At the outlet of a vacuum pump's silencer, a check valve stops gas from running back. This part holds the valve's seat and joins silencer and outlet flange. Distances are from its outlet end.

- Outlet flange: unscrews for service. It has a 43.9 mm neck with a 2 mm O-ring, a shoulder at 8 mm and an M42 x 1.5 thread to 18 mm, and guides the poppet.
- Poppet: a 32 mm disc that lifts 7 mm towards the outlet. Shut, its face stops at 44 mm. In front of the face is an O-ring of 3 mm cord, about 25 mm across, and a 21.6 mm nose, 5 mm long.
- Silencer: a 54 x 2 mm tube round a 25 x 1.5 mm one. Both start at 50 mm, joined gas-tight for good.
- Hot air, nitrogen or argon, up to 0.2 bar above atmosphere.
- 1,000 a year.

Everything here lies on one axis, so the body is turned from bar. Stainless steel 304 welds to the silencer's tubes and stands the hot gas.

The valve shuts well only if the poppet meets its seat squarely. The poppet is guided by the flange, and the flange by this body, so I cut seat, thread and 44 mm O-ring bore in one chucking. 

The seat is a 45° cone, narrowing from 28 to 22 mm, for the poppet's O-ring. The flat round it, at 44 mm, stops the disc before the rubber is crushed. The chamber is 40.5 mm wide, which leaves 0.785 x (40.5² - 32²) = 484 mm² round the disc. That is more than the 380 mm² of the 22 mm hole, so this gap does not throttle the flow.

At the silencer end a 49.8 mm spigot centres the outer tube, and a 25.1 mm socket the inner one.

CAD program (FreeCAD, mm):

```python
"""Valve body."""

import FreeCAD as App
import Part
from FreeCAD import Vector

SHELL_D = 54
SHELL_WALL = 2
SHELL_X = 58
SHELL_BORE = SHELL_D - 2 * SHELL_WALL
VALVE_X = 8
SPIDER_X = 26
SEAT_X = 52
SEAT_D = 22
SEAT_CONE = 3
OUTLET_TUBE_D, OUTLET_THREAD, OUTLET_SEAT_X = 44, 42, 16
CORE_TUBE_D = 25


def turn(*profile):
    """Revolves a closed profile of (diameter, z) about Z."""
    points = [Vector(d / 2, 0, z) for d, z in profile]
    section = Part.Face(Part.makePolygon(points + points[:1]))
    return section.revolve(Vector(0, 0, 0), Vector(0, 0, 1), 360)


seal, thread, seat, shell = (x - VALVE_X for x in (OUTLET_SEAT_X, SPIDER_X + 3, SEAT_X, SHELL_X))
part = turn((OUTLET_TUBE_D + 1.2, 0), (SHELL_D, 0), (SHELL_D, shell), (SHELL_BORE - 0.2, shell), (SHELL_BORE - 0.2, shell + 4),
            (CORE_TUBE_D + 0.1, shell + 4), (CORE_TUBE_D + 0.1, shell), (SEAT_D, shell), (SEAT_D, seat + SEAT_CONE), (SEAT_D + 2 * SEAT_CONE, seat),
            (40.5, seat), (40.5, thread), (OUTLET_THREAD, thread), (OUTLET_THREAD, seal), (OUTLET_TUBE_D, seal), (OUTLET_TUBE_D, 1.5))

result = part
Part.show(result)
```
